Where a servo's lead leaves its case, a tug or sharp bend must not reach the solder joints inside.
- Lead: three separate wires, each Ø1.2 mm, side by side.
- Opening: 6.2 mm wide and 2.6 mm high in a 1.0 mm plastic end wall. It is split level, so the case's bottom cover closes it last.
- Inside the wall: two lugs, 7.6 mm apart, and 3.2 mm of depth before the circuit board.
- Outside: no more than 5 mm may stand out, since the case is tilted through a tight frame with the lead fitted.
- Keep out grit of 1 mm. Oil and grease are present.
- The wires are threaded through before they are soldered.
- 50,000 a year.

The part has to seal, grip and bend, so it is rubber; NBR stands the grease. It is compression moulded, with a loose blade for the wires' slot.

The closing cover does the gripping. The body is 3.0 mm high when free, in an opening of 2.6 mm, so it is squeezed by 0.4 mm. The slot, 3.65 x 1.25 mm, lets the wires thread through easily, and closes on them once the cover is on.

A flange inside and a sleeve outside, both 7.2 mm wide, overlap the opening by 0.5 mm on each side and hold the wall in a 1.1 mm groove. A tug on the rubber therefore ends at the wall. The flange is 0.8 mm thick and passes between the lugs. The sleeve stands out 3.5 mm and tapers slightly, which spreads the wires' bend within the room allowed.

The rubber alone holds the wires too weakly. Once the slot has closed, 1.75 mm of rubber is squeezed by 0.35 mm, or 20%, and presses with about 0.8 MPa on 3.6 x 1.0 mm: 3 N from above and from below. With a friction of 0.5 that holds about 3 N, and less with grease, so a tug of 10 N would slide the wires through and reach the solder joints. After soldering, the wires are therefore wiped free of grease and set in a bead of epoxy paste, which doesn't run, against the back of the flange, 7 mm wide, 2 mm thick and 2 mm high, centred on the wires. It fits between the lugs and before the board, and is too wide to follow the wires through the opening. It must not be as high as the free flange: the cover's floor closes level with the lower edge of the 2.6 mm opening, and would push on the bead and its wires. At 2 mm the bead clears the floor by 0.3 mm. Three wires of Ø1.2 mm offer it 3 x 3.8 x 2 = 23 mm² of insulation, or some 20 mm² where they touch each other, so a tug of 10 N loads the bond with 0.5 MPa. Epoxy bears 1 MPa and more on clean PVC; it doesn't stick to silicone, so the lead's insulation must be PVC. The bead is laid at assembly, so the model below has only the rubber.

The part in build123d (millimetres):

```python
"""Strain relief."""

from build123d import *

wall = 1.0
floor = 0.9
lead_z = 2.2
wire_d = 1.2
relief_width, relief_flange, relief_rim, relief_sleeve, relief_play = 6.2, 0.8, 0.5, 3.5, 0.1
relief_height, relief_squeeze = 2 * (lead_z - floor), 0.4


def lead_slot():
    with BuildSketch() as slot:
        SlotOverall(3 * wire_d + relief_play / 2, wire_d + relief_play / 2)
    return Plane.YZ * slot.sketch


# Along x, from the inside of the end wall, which it holds between flange and sleeve. It is drawn free: the bottom cover squeezes it onto the wires
# The epoxy bead that stops the wires behind the flange is laid at assembly, after soldering
with BuildPart() as relief:
    with BuildSketch(Plane.YZ):
        Rectangle(relief_width - relief_play, relief_height + relief_squeeze)
    extrude(amount=wall + relief_play)
    for x, length, taper in ((0, -relief_flange, 0), (wall + relief_play, relief_sleeve, 1)):
        with BuildSketch(Plane.YZ.offset(x)):
            RectangleRounded(relief_width + 2 * relief_rim, relief_height + relief_squeeze, relief_rim)
        extrude(amount=length, taper=taper)
    extrude(lead_slot(), 2 * relief_sleeve, both=True, mode=Mode.SUBTRACT)

result = relief.part
```
